Two motor drives in a robot's wheel pod need a support that also carries their heat, about 200 W, to a finned heat sink. The traction controller has a base of 212 × 154 mm with four M6 holes on 192 × 132. The steering drive has a base of 180 × 100 mm with two M6 holes 160 mm apart. The heat sink is 150 × 270 mm, 70 mm deep, with four M6 holes on 132 × 190, and stands upright in the stream of a 120 mm fan on the pod's floor. Measured from the fan's centre, the steering head begins 183 mm behind it. Together the three units weigh 5.2 kg, and the robot shakes them all day. Build 20 a year.

Heat should cross the support by the shortest way, so drives and heat sink share one upright plate, back to back. In 8 mm aluminium the drop through the plate is 200 W × 0.008/(138 × 0.033 m²), under 1 K. The same 8 mm gives M6 enough thread, so no nuts are needed behind the units.

The plate is a laser-cut angle, 240 mm wide and 330 mm high, with one bend of 16 mm inside radius. Its 100 mm foot points away from the fan, under the drives, and has two screws near its far edge. It ends 22 mm short of the steering head.

The controller sits low and the steering drive above it. The heat sink is centred at 185 mm height, so it lies behind both and starts 50 mm above the floor, over the fan. The drives' threads lie outside the sink's edges, so their screw tips come out beside it.

The model, in build123d:

```python
"""Controller plate."""

from functools import cache
from build123d import *

def grid(xs, ys):
    return [(x, y) for x in xs for y in ys]


def shifted(points, by):
    return [(x + by[0], y + by[1]) for x, y in points]


def both(size):
    return (-size, size)


CLEAR = {3: 3.4, 4: 4.5, 6: 6.6, 8: 9, 10: 11, 12: 13.5, 14: 15.5}
PANEL_W = 240
PANEL_H = 330
PANEL_T = 8
PANEL_FOOT = 100
PANEL_SCREWS = grid(both(105), [85])
SINK_Z = 185
SINK_SCREWS = grid(both(66), both(95))
TRACTION_Z, TRACTION_SCREWS, SERVO_DRIVE_Z, SERVO_DRIVE_SCREWS = 130, grid(both(96), both(66)), 270, grid(both(80), [0])


def shape(*corners):
    """A face through corners (x, y) or (x, y, radius)."""
    points = [c[:2] for c in corners]
    if sum(a[0] * b[1] - b[0] * a[1] for a, b in zip(points, points[1:] + points[:1])) < 0:
        points.reverse()
    with BuildSketch(mode=Mode.PRIVATE) as face:
        Polygon(*points, align=None)
        for corner in corners:
            if len(corner) > 2:
                fillet(face.vertices().sort_by_distance((*corner[:2], 0))[0], corner[2])
    return face.sketch


def bent(path, thickness, radius):
    """The section of a bent sheet, from the corners of its middle line and its inside radius."""
    points = [Vector(*p) for p in path]
    lefts = [Vector(a.Y - b.Y, b.X - a.X).normalized() for a, b in zip(points, points[1:])]
    skins = []
    for side in (1, -1):
        skin = []
        for point, before, after in zip(points, lefts[:1] + lefts, lefts + lefts[-1:]):
            corner = point + (before + after) * (side * thickness / 2 / (1 + before.dot(after)))
            turn = before.cross(after).Z * side
            skin.append((corner.X, corner.Y) if abs(turn) < 1e-9 else (corner.X, corner.Y, radius + thickness * (turn < 0)))
        skins.append(skin)
    return shape(*skins[0], *skins[1][::-1])


def rod(d, start, end, points=((0, 0),), on=Plane.XY, mode=Mode.ADD):
    """Cylinders square to a plane, between two heights above it, in the open part."""
    with Locations(*[on.location * Pos(x, y, (start + end) / 2) for x, y in points]):
        Cylinder(d / 2, abs(end - start), mode=mode)


def bore(d, start, end, points=((0, 0),), on=Plane.XY):
    rod(d, start, end, points, on, Mode.SUBTRACT)


def slab(face, on, start, end, mode=Mode.ADD):
    """Extrudes a face between two heights above a plane, in the open part."""
    extrude(on.offset(min(start, end)) * face, abs(end - start), dir=on.z_dir, mode=mode)


@cache
def make_controller_plate():
    """Carries both drives on its back, and their heat sink on its front, over the fan.

    The origin lies on the pod's floor, in the middle of the plate's front face, 61 mm behind the fan's centre; y points away from the fan and z up.
    """
    half = PANEL_T / 2
    with BuildPart() as plate:
        slab(bent([(PANEL_FOOT, half), (half, half), (half, PANEL_H)], PANEL_T, 2 * PANEL_T), Plane.YZ, *both(PANEL_W / 2))
        bore(CLEAR[6], 0, PANEL_T, PANEL_SCREWS)
        for pattern, z in ((TRACTION_SCREWS, TRACTION_Z), (SERVO_DRIVE_SCREWS, SERVO_DRIVE_Z), (SINK_SCREWS, SINK_Z)):
            bore(6, -PANEL_T, 0, shifted(pattern, (0, z)), Plane.XZ)
    return plate.part


result = make_controller_plate()
```
